Under a drone, a camera hangs between two uprights that roll as one frame. The frame has a front and a rear plate, 22 mm apart; this is the front one. Datum: the roll axis, x to the right, z up.

- A 3 mm roll pin passes at the datum. Its bearing housing has M3 threads at x = ±12.
- Blocks between the plates fill x = 93.5 to 107.5 on both sides, around the camera's pitch axis at z = −98. They have M3 threads at x = ±100.5, z = −84 and −112. Further M3 threads are at (±100.5, −22) and (−60, 0).
- The roll servo, 40 x 20 mm, passes through the plate at (52, −12) and rests on the rear plate. Its lug holes are ±24.5 and ±5 mm from there.
- Wide cameras pass under the frame within 66 mm of the pitch axis.
- The frame rolls 25° each way under a flat surface at z = 41.2. Nearer the middle, the crossed bars that carry the pin pass over this plate, with their underside at z = 21.2, out to x = ±25.
- It carries 30 N.
- We can't cut carbon fibre. 500 a year.

The plate is an inverted U, routed from 2 mm glass-epoxy. The uprights are 14 mm wide like the blocks, and the crossbar is 15.5 mm high.

Strength isn't the problem. With 30 N shared by two uprights and two plates, the section over the pin sees 7.5 N x 100 mm / 75 mm³ = 10 MPa, with its 6 mm window taken off.

Rolling shapes the shoulders. A square corner would rise to z = 53 at 25° and strike the surface above. A 38 mm radius tops out at 40.2, 1 mm below it. The crossbar's top can't go above z = 8 by much: at 25° it clears the crossed bars by 0.7 mm.

The servo is taller than the crossbar, so a tab hangs from it on the right, down to z = −27.5. That leaves about 5 mm of plate under the servo's window and stays 70 mm from the pitch axis, clear of the camera. The window is 41.2 x 21.2 mm, with a notch for the servo's lead.

The model, in CadQuery:

```python
"""Yoke front."""

import cadquery as cq

M3_CLEAR = 3.2
ROLL_Z = -93
PITCH_Z = -191
YOKE_OUT, YOKE_IN, YOKE_TOP, YOKE_UNDER, YOKE_END = 107.5, 93.5, -85, -100.5, -212
YOKE_R_OUT = 38
YOKE_R_IN = 22
YOKE_T = 2
YOKE_TAB = (22, -120.5)
UPRIGHT_X, CORNER_Z, BRACE_X, BLOCK_SCREW, PIN_WINDOW = (YOKE_OUT + YOKE_IN) / 2, -115, -60, 14, 6
CARRIER_SCREW = 12
SERVO = (40, 20, 26)
SERVO_HOLES = (24.5, 5)
SERVO_PLAY = 0.6
LEAD_NOTCH = (2, 4.4)
ROLL_SERVO = (52, -105)


def corners(x, y):
    return [(x, y), (-x, y), (-x, -y), (x, -y)]


def rounded(width, height, radius, at=(0, 0)):
    return (
        cq.Workplane("XY", origin=(*at, 0))
        .rect(width, height)
        .extrude(YOKE_T)
        .edges("|Z")
        .fillet(radius)
    )


BRACES = [(BRACE_X, ROLL_Z), (UPRIGHT_X, CORNER_Z)]
CARRIER_SCREWS = [(CARRIER_SCREW, ROLL_Z), (-CARRIER_SCREW, ROLL_Z)]
YOKE_SCREWS = [*BRACES, (-UPRIGHT_X, CORNER_Z), *[(x, PITCH_Z + z) for x, z in corners(UPRIGHT_X, BLOCK_SCREW)]]
LUG_HOLES = corners(*SERVO_HOLES)
ROLL_LUGS = [(ROLL_SERVO[0] + x, ROLL_SERVO[1] + z) for x, z in LUG_HOLES]


def yoke_blank():
    """An inverted U, with the brief's z along y and the roll axis at y = -93; the front plate has a tab for the roll servo."""
    turns = [
        (-YOKE_OUT, YOKE_END, 1),
        (-YOKE_IN, YOKE_END, 1),
        (-YOKE_IN, YOKE_UNDER, YOKE_R_IN),
        (YOKE_TAB[0], YOKE_UNDER, 4),
        (*YOKE_TAB, 4),
        (YOKE_IN, YOKE_TAB[1], 4),
        (YOKE_IN, YOKE_END, 1),
        (YOKE_OUT, YOKE_END, 1),
        (YOKE_OUT, YOKE_TOP, YOKE_R_OUT),
        (-YOKE_OUT, YOKE_TOP, YOKE_R_OUT),
    ]
    blank = cq.Workplane("XY").polyline([turn[:2] for turn in turns]).close().extrude(YOKE_T)
    for x, z, radius in turns:
        blank = blank.edges(cq.selectors.NearestToPointSelector((x, z, YOKE_T / 2))).fillet(radius)
    return blank


plate = (
    yoke_blank()
    .faces(">Z")
    .workplane(origin=(0, 0, 0))
    .pushPoints([*CARRIER_SCREWS, *YOKE_SCREWS, *ROLL_LUGS])
    .hole(M3_CLEAR)
    .faces(">Z")
    .workplane(origin=(0, 0, 0))
    .pushPoints([(0, ROLL_Z)])
    .hole(PIN_WINDOW)
)
plate = plate.cut(rounded(SERVO[0] + 2 * SERVO_PLAY, SERVO[1] + 2 * SERVO_PLAY, 1.6, ROLL_SERVO))
# A notch lets the servo's lead pass with its case
plate = plate.cut(
    rounded(2 * LEAD_NOTCH[0], LEAD_NOTCH[1], 1, (ROLL_SERVO[0] - SERVO[0] / 2 - SERVO_PLAY, ROLL_SERVO[1]))
)

result = plate
```
